The base is the back of a 160 A, 690 V three-pole circuit breaker, and all other parts are built into it. Measured from the centre of its flat back, with y towards the line end and z up, it takes M4 panel screws at (-15, -56.5) and (15, 56.5) mm, and terminals at x 0 and ±30, y ±55, whose insulating cups slide in from the ends; inside go arc chutes 23 mm wide, a trip housing 83.6 mm wide, and a crossbar lowered in on 9 mm journals at y 3.5, z 23, with cranks and steel links 8.1 mm wide at x ±15. A deck seats at z 49 with screws at x ±15, y -24.6, 27.3 and 39.5 and with fins that fill the slots over the journals, and a cover at z 76.5 with screws at (15, -56.5) and (-15, 56.5); breaking 50 kA brings arcs and an estimated 10 bar, the plan may measure 100 × 145 mm, and 100,000 are made a year.

The base has to keep three arcing poles apart and locate nearly everything else. Glass-filled polyester (BMC) insulates and stays stiff when hot, and compression moulding suits 100,000 a year.

- **Draw.** The chambers open upwards with 0.5° of draft. The terminal bays and side recesses cannot draw that way, so the mould has a slide on each of its four sides.
- **Partitions.** Chute chambers 23.2 mm wide leave 30 - 23.2 = 6.8 mm between poles at the floor. Beside the contacts the poles narrow to 16.4 mm. The thicker partition there holds a well 8.4 mm wide for each link, with about 1.9 mm of wall or more on either side except at the bearings, so the steel stays out of the arc chambers.
- **Bearings.** Their 9.25 mm bores open upwards, because the crossbar goes in from above. The slots this leaves over the journals would join the poles through the link wells, so the deck's fins must fill them.
- **Screws.** The deck's holes are 17.5 mm deep, so that long tapping screws can cut their own threads without inserts.
- **Panel holes.** They measure 4.5 mm at mid-height and widen to 5.2 mm at both faces, so the core pins can draw.

CAD program (FreeCAD, mm):

```python
"""Base."""

from math import radians, tan

import FreeCAD as App
import Part
from FreeCAD import Vector

PITCH, LENGTH = 30, 130
WIDTH, END = 3 * PITCH, LENGTH / 2
POLES, PARTITIONS, SIDES = (-PITCH, 0, PITCH), (-PITCH / 2, PITCH / 2), (-1, 1)
RIM = 76.5
FLOOR = 3
ROOF = 43
SEAT = 49
CHAMBER, THROAT, BULKHEAD, SHIELD = 11.6, 8.2, (-32.5, -30.4), (36.7, 39.05)  # half widths of a pole, walls across it
DRAFT, WALL = 0.5, 2
BAY_BACK, BAY_DEEP, BAY_FLOOR, BAY_TOP = 45, 49, 10.5, 69
TERMINAL_Y = 55
SHELF = 15
CUP_FOOT = 1.6
PANEL_HOLES = [(s * PITCH / 2, s * 56.5) for s in SIDES]  # for M4 panel screws
COVER_SCREWS = [(-x, y) for x, y in PANEL_HOLES]
DECK_SCREWS = [(x, y) for y in (-24.6, 39.5) for x in PARTITIONS]
TIE_SCREWS = [(x, 27.3) for x in PARTITIONS]
PILOT = 2.3
AXIS = Vector(0, 3.5, (FLOOR + ROOF) / 2)
STRAP_T = 3
BRIDGE_BACK = 14.5
SHAFT_D = 9
CHUTE_IN = 17.5
CHUTE_OUT = 31.5
LEDGE = 13.5
PAD_TOP = SHELF + STRAP_T
LID_IN = -43.7
HOUSING_IN = -33.9
HOUSING_BACK = -32.7
TRIP_X = 41.8
CT_D = 25


def FACING(u, v, w):
    """Profiles across the poles: (x, z), with depth along -y."""
    return Vector(u, -w, v)


def slope(height, angle=DRAFT):
    return height * tan(radians(angle))


def inset(corners, distance):
    """Counterclockwise corners, with every side moved inward."""
    points = [Vector(u, v, 0) for u, v in corners]
    moved = []
    for i, point in enumerate(points):
        a = (point - points[i - 1]).normalize()
        b = (points[(i + 1) % len(points)] - point).normalize()
        corner = point + (b - a) * (distance / a.cross(b).z)
        moved.append((corner.x, corner.y))
    return moved


def prism(corners, start, end, plane=Vector, draft=0):
    """A profile extruded between two levels of a plane, narrowing toward the end."""
    def wire(outline, level):
        points = [plane(u, v, level) for u, v in outline]
        return Part.makePolygon(points + points[:1])

    if draft:
        far = inset(corners, slope(abs(end - start), draft))
        return Part.makeLoft([wire(corners, start), wire(far, end)], True, True)
    return Part.Face(wire(corners, start)).extrude(plane(0, 0, end - start))


def block(us, vs, levels, plane=Vector, draft=0):
    corners = [(us[0], vs[0]), (us[1], vs[0]), (us[1], vs[1]), (us[0], vs[1])]
    return prism(corners, *levels, plane, draft)


def rounds(places, d, levels, draft=0):
    start, end = levels
    height, way = abs(end - start), Vector(0, 0, end - start)
    if draft:
        return [Part.makeCone(d / 2, d / 2 - slope(height, draft), height, Vector(x, y, start), way) for x, y in places]
    return [Part.makeCylinder(d / 2, height, Vector(x, y, start), way) for x, y in places]


def span(half, middle=0):
    return middle - half, middle + half


def base_rooms():
    """The rooms that open to the rim, each from the size of its floor."""
    flush = lambda half, ys, z, x=0: (span(half + slope(z - FLOOR), x), ys, z)
    rooms = [flush(TRIP_X + 0.1, ys, z) for ys, z in (  # trip unit, bulkhead, mechanism
        ((-BAY_BACK - 0.1, HOUSING_BACK + 0.1), FLOOR), ((-40, BULKHEAD[1] - 0.1), PAD_TOP), ((-40, BAY_BACK), SEAT))]
    rooms += [(span(PITCH + CT_D / 2 + 0.05), (LID_IN, HOUSING_IN), FLOOR)]
    for x in POLES:
        rooms += [(span(11, x), (s * 48, s * (END - WALL)), BAY_TOP - 1) for s in SIDES]
        rooms += [flush(CHAMBER, ys, BAY_FLOOR, x) for ys in ((-BAY_DEEP, -44), (BAY_BACK + 0.2, BAY_DEEP))]
        rooms += [flush(CHAMBER, (AXIS.y + s * (CHUTE_IN - 0.1), AXIS.y + s * (CHUTE_OUT + 0.1)), FLOOR, x) for s in SIDES]  # chutes
        rooms += [flush(THROAT, ys, z, x) for ys, z in (  # the load strap's sill, contacts, the open bridge's ledge
            ((-34, -29), SHELF), ((-31, -27), SHELF - STRAP_T), ((AXIS.y - 18, AXIS.y + LEDGE), FLOOR), ((AXIS.y, AXIS.y + 18), AXIS.z - BRIDGE_BACK))]
        rooms += [flush(CHAMBER, ys, z, x) for ys, z in (  # gas rooms; a wall shields the line strap from the exhaust
            ((-32, -27), PAD_TOP), ((34, SHIELD[0]), 6), ((34, 40), 37), ((SHIELD[1], 43), 6), ((42, 46), SHELF))]
        rooms += [((x + s * THROAT, x + s * (CHAMBER + slope(6 - FLOOR))), (36, 40), 6) for s in SIDES]
    for x in PARTITIONS:
        rooms += [(span(4.2, x), span(14.3, AXIS.y), 14), (span(1.1, x), (-18, -10), 30), (span(7, x), span(SHAFT_D / 2 + 0.15, AXIS.y), AXIS.z)]  # link wells
    grown = lambda sizes, floor: (min(sizes) - slope(RIM - floor), max(sizes) + slope(RIM - floor))
    return [block(grown(xs, z), grown(ys, z), (RIM, z), draft=DRAFT) for xs, ys, z in rooms]


ease, flare = 0.15 + slope(END - BAY_BACK), slope(END - BAY_DEEP, 2)
steps = [(7.75, CUP_FOOT - ease + 0.15), (7.75, 2.1), (10.5, 3.7), (10.5, 7.4), (9, 7.4), (9, 8.6), (7.75, 8.6), (7.75, 12)]
end_cuts = []
for x in POLES:
    end_cuts.append(block(span(10 + flare, x), (BAY_FLOOR - flare, BAY_TOP + flare), (END, BAY_DEEP), FACING, 2))
    end_cuts.append(prism([(x + s * (r + ease), z) for s in (1, -1) for r, z in steps[::s]], END, BAY_BACK, FACING, DRAFT))
for x in PARTITIONS:  # grooves for phase barriers
    end_cuts.append(block(span(2.7, x), (0, RIM), (END, END - 1.5), FACING))
    end_cuts.append(block(span(1.5, x), (0, RIM), (END, END - 3), FACING))
    end_cuts.append(block(span(3.3, x), (9, 10.2), (END, END - 0.5), FACING))
for s in SIDES:  # rebates for a terminal shroud
    end_cuts.append(block(span(1.5, s * WIDTH / 2), (0, RIM), (END, END - 2.5), FACING))
    end_cuts.append(block(span(1.5, s * WIDTH / 2), (RIM - 3, RIM), (END, END - 3), FACING))
end_cuts.append(block(span(WIDTH / 2), (0, CUP_FOOT), (END, END - 0.5), FACING))

p = Part.makeBox(WIDTH, LENGTH, RIM, Vector(-WIDTH / 2, -END, 0))
p = p.cut(end_cuts + [c.rotated(Vector(0, 0, 0), Vector(0, 0, 1), 180) for c in end_cuts]).removeSplitter()
corner_edges = [e for e in p.Edges if e.BoundBox.ZLength > 1
                and abs(e.CenterOfMass.x) > 43 and abs(e.CenterOfMass.y) > END - 0.1]
p = p.makeFillet(0.45, corner_edges)
p = p.cut(base_rooms()).removeSplitter()

cuts = [Part.makeCylinder((SHAFT_D + 0.25) / 2, 2 * PITCH, Vector(-PITCH, AXIS.y, AXIS.z), Vector(1, 0, 0))]  # crossbar bearings
for s in SIDES:  # side recess, seam, pry notches, adapter notches
    for ys, zs, deep in (((8, 31), (0, 41), 0.8), (span(0.5, -3), (41, RIM), 0.3), (span(2, 38), (RIM - 3, RIM), 0.6), (span(2, -38), (RIM - 3, RIM), 0.6),
                         *[(span(2.5, y), (0, 5), 1.5) for y in (-TERMINAL_Y, 12, TERMINAL_Y)]):
        cuts.append(block(span(deep, s * WIDTH / 2), ys, zs))
cuts.append(block(span(1.1, -22.6), (RIM - 3.8, RIM), (END, END - 1), FACING))  # notch for a shroud's seal
for z in (0, RIM):
    cuts += rounds(PANEL_HOLES, 4.5 + slope(RIM), (z, RIM / 2), draft=DRAFT)
cuts += rounds(COVER_SCREWS, PILOT, (RIM, RIM - 9))
cuts += rounds(DECK_SCREWS + TIE_SCREWS, PILOT + 0.25, (SEAT, SEAT - 17.5), draft=DRAFT)

result = p.cut(cuts).removeSplitter()
Part.show(result)
```
